Between a robot's shoulder shaft and the servo that spreads the arm sits a fork. The shaft's end face is z = 0, with z along the shaft toward the arm.

- Shaft: 32 mm end face, four M4 threads on a 21 mm circle at 45°, two 3 mm dowels at y = ±10.5. A 12 mm cable liner comes through its centre.
- Servo: its axis lies along y at z = 36. Output horn and idler horn face outward, 56 mm apart, each with eight M3 threads on a 17 mm circle. Only the output horn passes torque.
- A cover is held from the shaft side by two M3 screws at y = ±22.
- The arm's shell leaves an opening 65 mm wide along y.

The servo gives up to 17.6 N m about its axis, the shaft up to 23.8 N m about z. Make 200 a year.

All of the servo's torque enters through one arm and twists the web on its way to the shaft. In bent 3 mm sheet, 24 mm wide, that would be 17,600/66 = 267 MPa, above the yield of sheet aluminium. With an 8.5 mm web it is 17,600/458 = 38 MPa between the holes. So the fork is milled from 6061-T6 bar, with a thick web and thin arms.

The arms are 3 mm, because 56 + 2 x 3 = 62 mm leaves 1.5 mm on each side of the shell's opening. They work edgewise: 3 x 24²/6 = 288 mm³ gives 61 MPa from the servo, and the shaft's torque adds about 38. A 6.5 mm fillet leads into the web.

Two 3.02 mm dowel holes carry the shaft's torque, and four M4 screws only clamp. The 12.5 mm bore passes the cable liner. Two M3 threads in the web take the cover.

The profile is the same over the full 24 mm width, so it is milled in two set-ups; the holes are drilled in a jig, and the two for the dowels are then reamed to 3.02 mm, because a drill alone would leave them too loose.

CAD program (build123d, mm):

```python
"""Shoulder fork. Its thick web carries the whole torque of the spread servo."""

import math
from build123d import *

LARGE = (72, 34, 48, 17, [(20, 11), (39, 11)])
HORN_H = 4
BIG_CIRCLE = 17
SHAFT_BORE = 12.2
STUB_CIRCLE = 21
DOWEL_SLIP = 3.02
FORK_T = 3
HUB_REACH = 36
HUB_SCREWS = 22
HUB_WEB, HUB_W, HUB_FILLET = 8.5, 24, 6.5  # the milled fork of the shoulder
CLEAR = {2.2: 2.5, 2.9: 3.2, 3: 3.4, 4: 4.5, 5: 5.5, 6: 6.6}  # holes for screws
HIGH = (Align.CENTER, Align.CENTER, Align.MAX)
SIDES = (-1, 1)


def sin(a):
    return math.sin(math.radians(a))


def cos(a):
    return math.cos(math.radians(a))


def tan(a):
    return math.tan(math.radians(a))


def ring(circle, count, first=45):
    return [(circle / 2 * cos(first + k * 360 / count), circle / 2 * sin(first + k * 360 / count)) for k in range(count)]


def twin(*spots):
    """Each spot, and its mirror image across y = 0."""
    return [(x, s * y) for x, y in spots for s in SIDES]


def rounded(corners, inset=0.0, closed=True):
    """Lines and arcs through corners (x, y, radius), moved to the right of their way by inset."""
    spots = [Vector(c[0], c[1]) for c in corners]
    count, edges, stations = len(spots), [], []
    for k, spot in enumerate(spots):
        come, go = (spot - spots[k - 1]).normalized(), (spots[(k + 1) % count] - spot).normalized()
        if not closed:
            come, go = (go if k == 0 else come), (come if k == count - 1 else go)
        turn = math.atan2(come.cross(go).Z, come.dot(go))
        right = (Vector(come.Y, -come.X) + Vector(go.Y, -go.X)).normalized()
        spot += right * (inset / math.cos(turn / 2))
        r = max(corners[k][2] + inset * math.copysign(1, turn), 0.5) if len(corners[k]) > 2 and corners[k][2] and abs(turn) > 1e-9 else 0
        reach, sag = r * math.tan(abs(turn) / 2), r / math.cos(turn / 2) - r
        stations.append((spot - come * reach, spot - right * math.copysign(sag, turn), spot + go * reach))
    for k, (start, middle, end) in enumerate(stations):
        if (end - start).length > 1e-6:
            edges.append(Edge.make_three_point_arc(start, middle, end))
        if (closed or k < count - 1) and (stations[(k + 1) % count][0] - end).length > 1e-6:
            edges.append(Edge.make_line(end, stations[(k + 1) % count][0]))
    return edges


def outline(corners, inset=0.0):
    """A face with rounded corners. Listed clockwise, inset makes it smaller."""
    face = Face(Wire(rounded(corners, inset)))
    return face if face.normal_at().Z > 0 else -face


def at(spot, way=(0, 0, 1), x=None):
    """A place whose z points along way."""
    return Location(Plane(origin=spot, z_dir=way, x_dir=x or ((0, 1, 0) if abs(way[0]) > 0.5 else (1, 0, 0))))


def holes(place, spots, d, depth, tip=False):
    """Holes from the plane of place, down its z; tip leaves a drill's point."""
    with Locations(place), Locations(*spots):
        Cylinder(d / 2, depth, align=HIGH, mode=Mode.SUBTRACT)
    if tip:
        with Locations(place * Pos(0, 0, -depth)), Locations(*spots):
            Cone(0, d / 2, d / 2 / tan(59), align=HIGH, mode=Mode.SUBTRACT)


BIG_SPOTS = ring(BIG_CIRCLE, 8)


def hub_profile():
    """The shoulder fork seen along its width, (y, z)."""
    gap, top = LARGE[2] / 2 + HORN_H, HUB_REACH + HUB_W / 2
    out = gap + FORK_T
    return outline([(-out, 0, 2), (-out, top), (-gap, top), (-gap, HUB_WEB, HUB_FILLET), (gap, HUB_WEB, HUB_FILLET), (gap, top), (out, top), (out, 0, 2)])


with BuildPart() as part:
    extrude(Plane.YZ * hub_profile(), HUB_W / 2, both=True)
    holes(at((0, 60, HUB_REACH), (0, 1, 0)), BIG_SPOTS, CLEAR[3], 120)
    web = Pos(0, 0, HUB_WEB + 1)
    holes(web, ring(STUB_CIRCLE, 4), CLEAR[4], HUB_WEB + 1)
    holes(web, ring(STUB_CIRCLE, 2, 90), DOWEL_SLIP, HUB_WEB + 1)
    holes(web, [(0, 0)], SHAFT_BORE + 0.3, HUB_WEB + 1)
    holes(web, twin((0, HUB_SCREWS)), 3, HUB_WEB + 1)

result = part.part
```
